A footpath delivery robot needs a level member 150 mm to each side of its middle to carry the cargo bay, whose sheet floor lies 318 mm above the ground. Measured forward from the rear axle, each member stands on a 25 mm square steel post centred at −82.5 mm, with its top at 293 mm, and ends at the rear face of another post at 415 mm; a 20 mm square crossbar hangs under it at −205 mm, M5 screws enter from above at −200, −130, −70, 50, 165 and 253 mm, and the right-hand one also carries a 25 mm square lock post centred at 337 mm. Allow 300 N at midspan (half of a 20 kg payload at three times gravity) and road spray; 40 are needed a year.

The floor at 318 mm and the post top at 293 mm leave exactly 25 mm, so I take 25 mm square tube, flush with the posts and simple to weld. Mild steel with a 1.5 mm wall is enough. Over the 497 mm between supports, 300 N gives 37 N·m, or about 47 MPa at the screw hole that falls at midspan.

The tube is sawn square to 630 mm. Its front end butts against the front post, and its rear end finishes flush with the back of the crossbar at −215 mm.

A 1.5 mm wall is too thin for an M5 thread, so the six holes in the top are 7 mm, for rivet nuts. They are in the upper wall only, which leaves the lower wall whole. Both sides use the same piece, painted with the welded frame.

The part in FreeCAD (millimetres):

```python
"""Deck rail. X is forward from the rear axle; Y and Z are measured from the tube's own axis, 150 mm from the robot's middle and 305.5 mm above the ground."""

import FreeCAD as App
import Part
from FreeCAD import Vector

UP = Vector(0, 0, 1)
RAIL_TUBE = (25, 1.5, 3)
RAIL = RAIL_TUBE[0]
FRONT_POST_X = 427.5
DECK_END_X = -215
RIVET_NUT = {3: (5, 9), 4: (6, 11), 5: (7, 12), 6: (9, 15)}  # by thread size: hole and length
BAY_SCREW_X = (-70, 50)
FLOOR_SCREW_X = (165, 253)
MUDGUARD_SCREW_X = (-200, -130)
DECK_RAIL_HOLES = [(x, UP, RIVET_NUT[5][0]) for x in MUDGUARD_SCREW_X + BAY_SCREW_X + FLOOR_SCREW_X]


def rounded_bar(start, end, side, radius):
    """A square bar along X, centred on the axis, with its long edges rounded."""
    length = end - start
    bar = Part.makeBox(length, side, side, Vector(start, -side / 2, -side / 2))
    return bar.makeFillet(radius, [e for e in bar.Edges if abs(e.BoundBox.XLength - length) < 0.01])


start = DECK_END_X
end = FRONT_POST_X - RAIL / 2
holes = DECK_RAIL_HOLES

side, wall, radius = RAIL_TUBE
member = rounded_bar(start, end, side, radius).cut(rounded_bar(start, end, side - 2 * wall, radius - wall))
for x, face, diameter in holes:
    at = Vector(x, 0, 0) + face * (side / 2)
    member = member.cut(Part.makeCylinder(diameter / 2, 2 * wall, at, face * -1))

result = member
Part.show(result)
```
